A 37 kg drone lands on two of these, each joining a left and a right foot across the belly. The datum is the middle of the flat belly seat. The feet touch the ground 540 mm below it, 460 mm apart and 26 mm off to one side, toward the nearer end of the pod. Two clamps, 15 mm wide and centred 25 mm left and right of the datum, hold the part against the seat, which ends over their middles; their bolts leave 42 mm between them. The seat can have a recess at its middle for locating. A level touchdown at 2 m/s, with the rotors still lifting, puts 37 J into each part and 270 N on each foot, and the pod may sink by 150 mm. Shoes made to suit are bonded on and slide on the ground. 200 are needed a year.

The leg must store energy rather than resist it, so I make both legs and the bridge one spring bow. It is laser-cut from 6 mm 7075-T6 sheet along the grain, and its two bends are rolled to 48 mm inside radius.

At the seat's edge 270 N acts on a lever of 205 mm. With a width of 38 mm that gives 55,400 / 228 = 243 MPa, and I estimate 380 MPa once the feet have spread, still to be tested. A 5 mm sheet would start at 350 MPa. The moment falls toward the ground, so each leg tapers to 31 mm. The bends stay straight in side view; the 26 mm of rake comes between them and the shoes.

Two ears, 44 mm across, locate the bow in its seat. A bolt hole would have weakened it where it is stressed most.

CAD program (CadQuery, mm):

```python
"""Leg. Seen from the side it is straight through its bends and in its shoes, and tapered and raked between."""

import math
import cadquery as cq

LEG, LEG_BEND = (38, 31, 6), 48  # width at the top and at the foot, thickness; inside radius, the least that the rolls give
LEG_Z, LEG_SPLAY, LEG_TRACK, LEG_RAKE = 540, 17.3, 460, 2.75
LEG_EARS = (44, 14)  # they centre a bow in its pad, which needs no hole in it
SHOE_R, SHOE_DEPTH = 4.3, 14


def tan(angle):
    return math.tan(math.radians(angle))


FOOT_AHEAD = LEG_Z * tan(LEG_RAKE)


def leg_line():
    """A bow's middle line from ahead, its top at z = 0: left end, two corners, right end."""
    drop = LEG_Z - SHOE_R
    corner = LEG_TRACK / 2 - (drop - LEG[2] / 2) * tan(LEG_SPLAY)
    return [(-LEG_TRACK / 2, -drop), (-corner, -LEG[2] / 2), (corner, -LEG[2] / 2), (LEG_TRACK / 2, -drop)]


top, foot, thickness = LEG
left, (left_y, corner_z), (right_y, _), right = leg_line()
along_y, along_z = math.sin(math.radians(LEG_SPLAY)), math.cos(math.radians(LEG_SPLAY))  # the left leg's direction, upwards
reach = (LEG_BEND + thickness / 2) * tan((90 - LEG_SPLAY) / 2)  # from a corner to the ends of its arc
path = (
    cq.Workplane("YZ")
    .moveTo(*left)
    .lineTo(left_y - reach * along_y, corner_z - reach * along_z)
    .tangentArcPoint((left_y + reach, corner_z), relative=False)
    .lineTo(right_y - reach, corner_z)
    .tangentArcPoint((right_y + reach * along_y, corner_z - reach * along_z), relative=False)
    .lineTo(*right)
    .wire()
)
rows = [(0, top, 1), (0, top, -LEG_BEND), (-FOOT_AHEAD, foot, SHOE_R + SHOE_DEPTH - LEG_Z), (-FOOT_AHEAD, foot, -LEG_Z)]  # middle, width, z
side = (
    cq.Workplane("XZ")
    .polyline([(x + way * width / 2, z) for way in (-1, 1) for x, width, z in rows[::-way]])
    .close()
    .extrude(LEG_TRACK, both=True)
)
ears = cq.Workplane("XY").slot2D(*LEG_EARS).extrude(-thickness)
bow = (
    cq.Workplane(cq.Plane(origin=(0, *left), xDir=(1, 0, 0), normal=(0, along_y, along_z)))
    .rect(2 * (top + FOOT_AHEAD), thickness)
    .sweep(path)
    .intersect(side)
    .union(ears)
)

result = bow
```
